A drone's wing panels are held together by thumb-pressed catches, and this is the moving pin of one; 900 are needed a year, for use in rain. It slides in an upright 4.2 mm bore closed below by a plug. Measured up from that plug, the bore ends at 11.8 mm, and a 2.3 mm hole leads on to a finger dish whose floor lies at 16.5 to 17.3 mm; a 6 mm stud crosses at 11.2 mm, its axis 4.4 mm beside the bore's, with a groove 3.4 mm wide and 4.3 mm in core diameter facing the pin. A spring, 3.8 mm outside and 3.0 mm inside, pushes up from the plug; the pin must hold 75 N along the stud, and let go before the thumb meets the dish.

The pin needs one thick part that blocks the stud and thin parts that don't. I turn it from 303 stainless bar, which cuts freely and resists rust in rain.

The body is 4.1 mm across and 3.6 mm high. At rest it reaches 0.65 mm into the stud's groove. Sheared over about 3.0 x 2.5 mm, it sees 10 MPa at 75 N. The stem above and below is 2.2 mm, which passes the full stud with 0.3 mm to spare, so pushing the body down frees the joint.

The lower stem guides the spring and meets the plug after 3.0 mm. The upper stem ends 21.4 mm above the plug, so when pressed home it still stands at least 1.1 mm above the dish. Its tip is chamfered for the thumb.

The model, in CadQuery:

```python
"""Lock button, at rest. Its axis is z, and z = 0 lies 1.2 mm above the plug."""

import cadquery as cq

LOCK_BORE = 4.2
LOCK_STEM = 2.2
LOCK_TRAVEL = 3
LOCK_SHOULDER, LOCK_BODY, LOCK_TOP, LOCK_FLOOR = 10.6, 3.6, 20.2, -1.2
LOCK_BUTTON = [(0, LOCK_FLOOR + LOCK_TRAVEL), (LOCK_STEM / 2, LOCK_FLOOR + LOCK_TRAVEL), (LOCK_STEM / 2, LOCK_SHOULDER - LOCK_BODY), (LOCK_BORE / 2 - 0.05, LOCK_SHOULDER - LOCK_BODY), (LOCK_BORE / 2 - 0.05, LOCK_SHOULDER),
               (LOCK_STEM / 2, LOCK_SHOULDER), (LOCK_STEM / 2, LOCK_TOP - 0.4), (LOCK_STEM / 2 - 0.4, LOCK_TOP), (0, LOCK_TOP)]

result = cq.Workplane("XZ").polyline(LOCK_BUTTON).close().revolve(360, (0, 0, 0), (0, 1, 0))
```
